Two 6004 ball bearings carry a small gear shaft in a robot's wrist. Their outer rings sit against both ends of a land in the housing, 30 mm long and 37 mm in bore. Something has to hold the inner rings the same distance apart.

What it meets:
- a ground shaft, 20.01 mm, that turns at up to 3,510 rpm and passes through it
- the inner rings' side faces, which reach from the 20 mm bore to a 27 mm shoulder; the seals begin beyond that
- a pressing force of up to 5 kN when the second bearing is pushed on, and about 320 N of gear thrust at work
- grease on all sides

It must slide on by hand. We need 400 a year.

The length is what matters: it has to match the housing's land, or the bearings are either squeezed or left loose. So this is a plain sleeve, 30 mm long, turned from C45 with square ends.

The bore is 20.2 mm, about 0.1 mm clear of the shaft on each side, so it slides on by hand. The outside is 26 mm. That keeps it inside the inner rings' 27 mm shoulders and off the seals, and leaves 5.5 mm to the housing's land all round.

The edges have 0.5 mm chamfers, so each end bears on a ring from 21.2 to 25 mm, about 138 mm². The 5 kN of pressing force gives 36 MPa there, which C45 takes without hardening. It turns with the shaft and rubs on nothing, so it needs no coating in the grease.

The model, in FreeCAD:

```python
"""Cross spacer."""

import FreeCAD as App
import Part
from FreeCAD import Vector

start, end = 54, 84
outside = 26
inside = 20.2
edge = 0.5

spacer = Part.makeCylinder(outside / 2, end - start, Vector(0, 0, start))
spacer = spacer.cut(Part.makeCylinder(inside / 2, end - start, Vector(0, 0, start)))

# a chamfer on each square edge
rims = [e for e in spacer.Edges if isinstance(e.Curve, Part.Circle)]
result = spacer.makeChamfer(edge, rims)
Part.show(result)
```
